Two pivots in each pair of locking pliers use this rivet, so 400,000 are needed a year. It joins two hardened 2 mm steel walls, 7.5 mm apart inside, and a 6.9 mm thick jaw with a 7.5 mm hole must keep turning freely on it between them. The near wall has a 7.4 mm hole and the far wall a 6.5 mm hole. The worse of the two pivots carries 11.8 kN across the rivet, shared by both walls. It has to stay tight in the walls for the life of the tool, in damp and grit with occasional oil.

Setting an ordinary rivet would pull the walls together and pinch the jaw. This one has a shoulder: a 7.3 mm shank, 9.5 mm long, passes through the near wall and ends against the inside of the far one. Only the 6.5 mm tail goes through, and its end is spun over to a head 9.75 mm across. The far wall is clamped between that head and the shoulder, and the jaw stays free.

Bending of the shank governs: 5,900 N × (4.75 − 6.9/4) mm / 38.2 mm³ = 467 MPa. That calls for more than soft rivet wire, so I use 23MnB4, cold-headed and tempered to 30 HRC, with the end of the tail left soft for spinning.

The factory head is a low dome, 10 mm across and 2.4 mm high, with no edge to catch a glove. The 0.1 mm of play in the near wall leaves room for nickel on both surfaces.

The part in CadQuery (millimetres):

```python
"""Jaw rivet. A shoulder rivet as set, its tail at -z: the shoulder keeps the walls apart, so that the piece between them turns."""

import math

import cadquery as cq

PIVOT_D = 7.5
PIVOT_PLAY = 0.2
PIVOT_TAIL_D = 6.5
SHEET = 2
HEAD_W = 11.5
RIVET_HEAD_D, RIVET_HEAD_H, RIVET_RIM = 10, 2.4, 0.3
SET_HEAD, SET_HEAD_H = 1.5, 2  # the far head: its width in tail diameters, and its height
hole = PIVOT_D
tail_d = PIVOT_TAIL_D
grip = HEAD_W

shank, tail, face = (hole - PIVOT_PLAY) / 2, tail_d / 2, grip / 2
rim, far, shoulder = RIVET_HEAD_D / 2, SET_HEAD * tail, SHEET - face


def dome_drop(half_width, rise):
    """How far a dome has fallen from its crown, halfway out to its rim."""
    radius = (half_width**2 + rise**2) / (2 * rise)
    return radius - math.sqrt(radius**2 - (half_width / 2) ** 2)


top, bottom = face + RIVET_HEAD_H, -face - SET_HEAD_H
result = (
    cq.Workplane("XZ")
    .moveTo(0, top)
    .threePointArc((rim / 2, top - dome_drop(rim, RIVET_HEAD_H - RIVET_RIM)), (rim, face + RIVET_RIM))
    .lineTo(rim, face)
    .lineTo(shank, face)
    .lineTo(shank, shoulder)
    .lineTo(tail, shoulder)
    .lineTo(tail, -face)
    .lineTo(far, -face)
    .lineTo(far, -face - RIVET_RIM)
    .threePointArc((far / 2, bottom + dome_drop(far, SET_HEAD_H - RIVET_RIM)), (0, bottom))
    .close()
    .revolve(360, (0, 0), (0, 1))
)
```
